Please draw the fixed rear plate of a spring-closed motor brake. A lining ring, 52 to 68 mm across, is pressed on its front face with 600 N, and the plate takes half of the brake's 12.7 N m.

Everything is centred on the shaft, with 90° up. Three sleeves, 7.9 mm across, carry the plate at 90, 210 and 330° on a 78 mm circle, with M4 screws through them. At 30, 150 and 270° on the same circle, the M5 screws that hold the whole brake must go in from behind, with heads 8.5 mm across. After that the brake hub goes in from behind too; it measures 36.1 mm over its corners.

A sheet-metal socket holder, 1.5 mm thick, lies on the rear face, held by M3 x 5 screws at radius 39, at 62 and 122°. Its sockets start at radius 46.3. The brake's magnet sits in front, and its field should not stray into this plate. Yearly: 3,000.

Because the magnet's field must stay in the armature, the plate is stainless 304, which is practically non-magnetic and keeps a clean friction face. It is a flat outline with holes, so it is laser cut, and both faces are ground for the lining and the sleeves.

The plate is 90 mm across, clear of the sockets, and 3.8 mm thick. The M3 x 5 screws reach 3.5 mm into it through the holder, so they do not come out at the front.

The 40 mm bore lets the hub pass with nearly 2 mm all round. Three notches, 10 mm wide and open to the rim, pass the heads of the M5 screws, so the brake can be mounted as a finished unit.

The M4 screws have 4.5 mm holes. Half the torque, 6.35 N m, is only 54 N at each of the three fixings.

CAD program (CadQuery, mm):

```python
"""Friction plate."""

import math
import cadquery as cq

BRAKE_D = 90
BRAKE_PCD = 78
BRAKE_ANGLES = (30, 150, 270)
SPACER_ANGLES = (90, 210, 330)
HEAD_NOTCH = 10
FRICTION_T = 3.8
FRICTION_BORE = 40
FRICTION_HOLE = 4.5
HOLD_SCREW_R = 39
HOLD_SCREW_ANGLES = (62, 122)


def polar(r, angle):
    return r * math.cos(math.radians(angle)), r * math.sin(math.radians(angle))


SPACERS = [polar(BRAKE_PCD / 2, a) for a in SPACER_ANGLES]
HOLD_SCREWS = [polar(HOLD_SCREW_R, a) for a in HOLD_SCREW_ANGLES]


def on_rim(edge):
    """An upright edge where a notch meets the rim."""
    c = edge.Center()
    return abs(math.hypot(c.x, c.y) - BRAKE_D / 2) < 0.01 and abs(c.y) > 0.01


def brake_plate(bore, thickness):
    """The plate: the notches pass the heads of the three M5 screws that hold the whole brake."""
    notches = (
        cq.Workplane("XY")
        .polarArray((BRAKE_PCD / 2 + BRAKE_D) / 2, BRAKE_ANGLES[0], 360, len(BRAKE_ANGLES))
        .slot2D(BRAKE_D - BRAKE_PCD / 2 + HEAD_NOTCH, HEAD_NOTCH)
        .extrude(thickness)
    )
    return (
        cq.Workplane("XY")
        .circle(BRAKE_D / 2)
        .extrude(thickness)
        .cut(notches)
        .edges("|Z")
        .filter(on_rim)
        .fillet(1)
        .faces(">Z")
        .workplane(origin=(0, 0, 0))
        .hole(bore)
    )


plate = (
    brake_plate(FRICTION_BORE, FRICTION_T)
    .faces(">Z")
    .workplane(origin=(0, 0, 0))
    .pushPoints(SPACERS)
    .hole(FRICTION_HOLE)
    .faces(">Z")
    .workplane(origin=(0, 0, 0))
    .pushPoints(HOLD_SCREWS)
    .hole(3)  # M3
)

result = plate
```
